- Needed: 120 diagonal struts a year, three to a machine, each between a post and the beam above it.
- Lower neighbour: an upright plate, 220 wide and 200 high. Its centre is the datum.
- Upper neighbour: a level plate, 220 wide and 200 long. Its centre lies 525 mm out and 525 mm up from the datum.
- Load: up to 38 kN along the strut, push or pull, when the machine runs into an end stop.
- The strut must not pull the levelled beam out of line when it is fitted.
- Indoors, painted.

With equal run and rise, the strut lies at 45 degrees and both ends have the same mitre. Its centre line is 525 x 1.414 = 742 mm long.

I use 100 x 100 x 6 square tube in S235. Its section of about 2,160 mm2 carries 38 kN at 18 MPa, and at this length buckling is far off. The mitred end covers 141 x 100 mm, which leaves room all round on the 200 x 220 mm plates for weld and bolts.

Two saw cuts make the whole piece: the long wall measures 842 mm, the short one 642. No hole or bracket is added.

The tube is welded to its plates while they are bolted in place at a trial erection. It then takes the frame's real length. But the welds shrink by some tenths of a millimetre as they cool, and that alone would pull the beam down. So once they are cold, the screws of the upper plate are loosened, the gap that opens there is filled with shims, and the screws are tightened again with the beam still level.

CAD program (CadQuery, mm):

```python
"""Knee brace. It is welded to its plates in place, at the trial erection, then loosened and shimmed, so that it pulls nothing into the levelled beam.

The origin is the centre of the lower plate; z runs up along the strut, and +x points out and down."""

import math
import cadquery as cq

BRACE, BRACE_WALL, BRACE_RUN = 100, 6, 525  # at 45 degrees
BRACE_L = BRACE_RUN * math.sqrt(2)


def square_tube(side, wall, start, end):
    """Cold-formed hollow section to EN 10219, along z."""
    plane = cq.Workplane("XY", origin=(0, 0, start))
    outer = plane.rect(side, side).extrude(end - start).edges("|Z").fillet(2 * wall)
    bore = (
        plane.rect(side - 2 * wall, side - 2 * wall)
        .extrude(end - start)
        .edges("|Z")
        .fillet(wall)
    )
    return outer.cut(bore)


# side view of the strut between its two mitred ends
mitres = (
    cq.Workplane("XZ")
    .polyline([
        (-BRACE, BRACE),
        (BRACE, -BRACE),
        (BRACE, BRACE_L + BRACE),
        (-BRACE, BRACE_L - BRACE),
    ])
    .close()
    .extrude(BRACE, both=True)
)

brace = square_tube(BRACE, BRACE_WALL, -BRACE, BRACE_L + BRACE).intersect(mitres)

result = brace
```
